- Pushes a slightly buoyant toy submarine under, and up again when reversed.
- Datum: underside of the motor housing, measured downward on a vertical axis.
- Motor shaft: plain round steel, 0.8 mm, ending at 3.0 mm.
- Duct round it: 15 mm bore at its foot, which is 3.1 mm down, narrowing upward by 1 degree a side.
- Grille bars cross below, at 5.7 mm on the axis and 3.7 mm at the duct's wall.
- Thrust needed: 18 mN on average to hold depth, up to 24 mN on the lightest boats, with the motor pausing between bursts.
- Motor: about 0.28 mNm at 13,000 rpm in water, 0.51 mNm stalled.
- The boat hardly moves vertically, so the water comes to the blades almost at rest.
- Fresh water; 100,000 a year.

With water almost at rest, thrust comes from moving plenty of it gently. The propeller therefore fills the duct: 13.5 mm across, with about 0.7 mm round the tips. A low pitch of 5 mm lets the small motor spin fast without overloading it. Without slip the blades would advance 5 × 13,000 / 60 = 1,080 mm/s. I estimate 0.05 N after the losses in the grille, twice the need of the lightest boat; that is still to be tested.

The hub is short, 4 mm, because there is little height. It starts 0.4 mm under the housing and ends 1.3 mm above the bars. Its square bore is 2.6 mm deep, and the last 2 mm grip the shaft at 0.75 mm.

Two blades 0.75 thick, in polypropylene, release from a plain two-plate injection mould with a stepped parting.

The part in CadQuery (millimetres):

```python
"""Dive propeller, about the middle of its hub, which lies 2.4 below the underside of the motor housing.

Z points down, and the shaft enters the hub from -Z. DIVE_MOTOR_Z, GLAND_Z, POD_END and DIVE_HUB_Z are heights on the boat, upward from its centre line.
"""

from math import hypot, pi, radians, tan
import cadquery as cq

DRAFT = 1
LEAD_IN = 0.3
DIVE_MOTOR_Z = -4.5  # front face
MOTOR_SHAFT = 8
SHAFT_GRIP, GRIP_L, SHAFT_GUIDE = 0.75, 2, 0.85  # square bores, held within 0.02; only the last GRIP_L is tight, and goes on with 9 N
SEAL_GROOVE = 1.6
SEAL_FLOOR = 0.9
GREASE_L = 1.2
GREASE_LIP = 0.7
LID_T = GREASE_L + GREASE_LIP
GLAND_Z = DIVE_MOTOR_Z - 0.6 - SEAL_FLOOR - SEAL_GROOVE  # seat of the seal's lid
POD_END = GLAND_Z - LID_T
DIVE_PROP_D = 13.5
DIVE_PITCH = 5
BLADE_T = 0.75
HUB_D = 2.6
DIVE_HUB = 4
HUB_GAP = 0.4
DIVE_HUB_Z = POD_END - HUB_GAP
DIVE_BORE = DIVE_HUB_Z - DIVE_MOTOR_Z + MOTOR_SHAFT


def slope(length, angle=DRAFT):
    return length * tan(radians(angle))


def turned(outline):
    """A solid of revolution from corners (radius, position along the axis), closed along the axis."""
    corners = [(0, outline[0][1]), *outline, (0, outline[-1][1])]
    return cq.Workplane("XZ").polyline(corners).close().revolve(360, (0, 0, 0), (0, 1, 0))


def shaft_bore(mouth, end):
    """The cutter of a blind square bore along Z: a round lead-in, a loose guide, and the grip at its floor."""
    grip = end - GRIP_L
    bore = (
        cq.Workplane("XY", origin=(0, 0, mouth))
        .rect(SHAFT_GUIDE, SHAFT_GUIDE)
        .workplane(offset=grip - LEAD_IN - mouth)
        .rect(SHAFT_GUIDE, SHAFT_GUIDE)
        .workplane(offset=LEAD_IN)
        .rect(SHAFT_GRIP, SHAFT_GRIP)
        .workplane(offset=GRIP_L)
        .rect(SHAFT_GRIP, SHAFT_GRIP)
        .loft(ruled=True)
    )
    return bore.union(turned([(SHAFT_GUIDE / 2 + 0.25, mouth), (SHAFT_GUIDE / 2 - 0.05, mouth + LEAD_IN)]))


def blade_sheet(d, pitch):
    """A twisted sheet of constant pitch (negative for a left hand), flatter near the hub, along +X, BLADE_T thick."""
    half = 0.25 * d
    sections = []
    for x in (0.4, 0.17 * d, 0.33 * d, 0.55 * d):
        rise = pitch / (2 * pi * max(x, 0.12 * d + 0.3 * x))
        edge, t = rise * half, BLADE_T / 2 * hypot(1, rise)
        corners = [(x, -half, -edge - t), (x, half, edge - t), (x, half, edge + t), (x, -half, -edge + t)]
        sections.append(cq.Wire.makePolygon(corners, close=True))
    return cq.Workplane(obj=cq.Solid.makeLoft(sections))


d = DIVE_PROP_D
pitch = DIVE_PITCH
hub = DIVE_HUB
bore = DIVE_BORE

r, half = HUB_D / 2, hub / 2
outline = cq.Workplane("XY").center(0.275 * d, 0).ellipse(0.225 * d, 0.19 * d).extrude(hub, both=True)
blade = blade_sheet(d, pitch).intersect(outline)

result = (
    turned([(r, -half), (r + slope(half), 0), (r, half - 0.8), (r - 0.6, half)])
    .union(blade)
    .union(blade.rotate((0, 0, 0), (0, 0, 1), 180))
    .cut(shaft_bore(-half, bore - half))
)
```
